At the rear of a drilling head this housing takes the whole feed force of 500 kN from the spindle. Its datum is the back plate's rear face. A thrust bearing, 280 mm outside, sits in a bore of the same size in that plate and ends 10 mm below the face. A cylindrical roller bearing, 240 mm outside and 38 wide, starts 3 mm below the face and carries about 65 kN across. Behind it an air swivel is fixed on a 268 mm circle; its spigot fills the rest of the bearing's bore, 25 mm. Around the housing a seat plate leaves a hole of 410 mm. Between the two bearings a spacer, 190 mm outside and 7 long, turns with the spindle. Make eight a year.

The thrust comes in on a ring and has to leave through bolts outside it, so the part is a thick round cap. I mill it from S355, 400 outside and 60 thick, with a 10 mm spigot that fits the plate's bore and bears on the thrust bearing.

Outside the roller bearing's bore the spigot keeps a solid ring from 240 to 280, about 16,300 mm²: 500,000 / 16,300 = 31 MPa. Ten M20 bolts on a 345 circle take 50 kN each.

From the rear a 240 bore goes in 63 deep: 38 for the bearing and 25 for the swivel's spigot. It leaves a 7 mm shoulder with a 220 hole. Bore and spigot share one axis, and the spigot has 0.12 mm of play in the plate, so both bearings line up within 0.06 mm. Six M12 threads, 22 deep, hold the swivel.

CAD program (build123d, mm):

```python
"""Bearing housing. z = 0 is its rear face and z points forward; the back plate's rear face lies at z = 60."""

import math
from build123d import *

STANDING = (Align.CENTER, Align.CENTER, Align.MIN)
CASE_X = 1740
CASE_T = 160
BACK_T = 60
BACK_X = CASE_X + CASE_T
MOTOR_X = BACK_X + BACK_T
FRONT_BEARING, THRUST_BEARING, REAR_BEARING, PINION_BEARING = (220, 300, 51), (200, 280, 48), (160, 240, 38), (110, 170, 28)
BORE_FIT = 0.02
FRONT_BORE, THRUST_BORE, REAR_BORE, PINION_BORE = (bearing[1] + BORE_FIT for bearing in (FRONT_BEARING, THRUST_BEARING, REAR_BEARING, PINION_BEARING))
SPACER_STEPS = ((212, 6), (190, 7))
SPIGOT_L, SPIGOT_PLAY = 10, 0.1
HOUSING_D, HOUSING_T, HOUSING_PCD, HOUSING_BOLTS, HOUSING_BORE = 400, 60, 345, 10, 220
REAR_X = MOTOR_X - SPIGOT_L + SPACER_STEPS[1][1]
REAR_SEAT = MOTOR_X + HOUSING_T - REAR_X
SWIVEL_PCD = 268
SWIVEL_BOLTS = 6


def polar(radius, degrees):
    return radius * math.cos(math.radians(degrees)), radius * math.sin(math.radians(degrees))


def circle_of(diameter, count, first=0):
    return [polar(diameter / 2, first + 360 * k / count) for k in range(count)]


def spigot_cap(diameter, thickness, spigot, bores, pcd, bolts, hole):
    """A round cap with a spigot on top; bores (diameter, depth) go in from the spigot."""
    with BuildPart() as piece:
        Cylinder(diameter / 2, thickness, align=STANDING)
        Cylinder((spigot[0] - SPIGOT_PLAY) / 2, thickness + spigot[1], align=STANDING)
        with Locations((0, 0, thickness + spigot[1])):
            for bore, depth in bores:
                Hole(bore / 2, depth)
        chamfer(piece.edges().group_by(Axis.Z)[-1], 1)
        with Locations(*circle_of(pcd, bolts)):
            Hole(hole / 2)
    return piece.part


with BuildPart() as piece:
    add(spigot_cap(HOUSING_D, HOUSING_T, (THRUST_BEARING[1], SPIGOT_L), [(HOUSING_BORE, HOUSING_T + SPIGOT_L)], HOUSING_PCD, HOUSING_BOLTS, 22))
    with Locations(Plane.XY.rotated((0, 180, 0))):
        Hole(REAR_BORE / 2, REAR_SEAT)
        with Locations(*circle_of(SWIVEL_PCD, SWIVEL_BOLTS)):
            Hole(12 / 2, 22)
    chamfer([e for e in piece.edges().group_by(Axis.Z)[0] if abs(e.radius - REAR_BORE / 2) < 0.01], 1)

result = piece.part
```
